An open wall clock has a round rim of 5 mm mild steel wire, 145 mm in inner radius, and level lines across its lower half. The part wanted is the highest full-width line. Its axis lies 52 mm below the rim's centre, its front is flush with the front of the rim, and both ends are fixed to the rim's inside. A panel ends 40 mm below the centre and must stay clear; an upright tie crosses behind the line at its middle. Dusting puts up to 5 N on it anywhere, which must leave no bend. The yearly need is 4,000, for dry rooms.

I make this a straight piece of 3.5 mm mild steel wire, S235, thinner than the rim so that it reads as a line. With 5 N at mid-span and the ends taken as free to turn, the stress is 5 × 269.3 / 4 / 4.21 mm³ = 80 MPa, against a yield of 235. The upright only helps.

The length follows from the rim. A square end touches first at its lower corner, 52 + 1.75 = 53.75 mm below the centre, where the half chord is √(145² − 53.75²) = 134.67 mm. That gives 269.3 mm. The wedge left above each corner is filled by the weld, so the ends need no mitre.

The wire is straightened from the coil and sheared. It is welded from behind and powder coated with the frame. Its upper edge stays 10 mm below the panel.

The part in OpenSCAD (millimetres):

```openscad
// Long rod A, the highest full-width line.
//
// Drawn along +X from the centre of its left end, which is the origin; the levels below are heights from the rim's centre.

$fn = 96;

RING_OD = 300;
RING_WIRE = 5;
WIRE = 3.5;
INNER_R = RING_OD / 2 - RING_WIRE;
LONG_TOP = -52;
LONG_PITCH = 16.6;
LONG_LEVELS = [for (i = [0:5]) LONG_TOP - i * LONG_PITCH];

// How far from the middle a rod's square end meets the ring.
function rod_end(level) =
    sqrt(pow(INNER_R, 2) - pow(abs(level) + WIRE / 2, 2)); // the weld bead that fills the corner is left out

// The length of a long rod, counted from the top.
function long_length(number) =
    round(2 * rod_end(LONG_LEVELS[number - 1]) * 10) / 10;

number = 1;
length = long_length(number);

rotate([0, 90, 0])
    cylinder(h = length, d = WIRE);
```
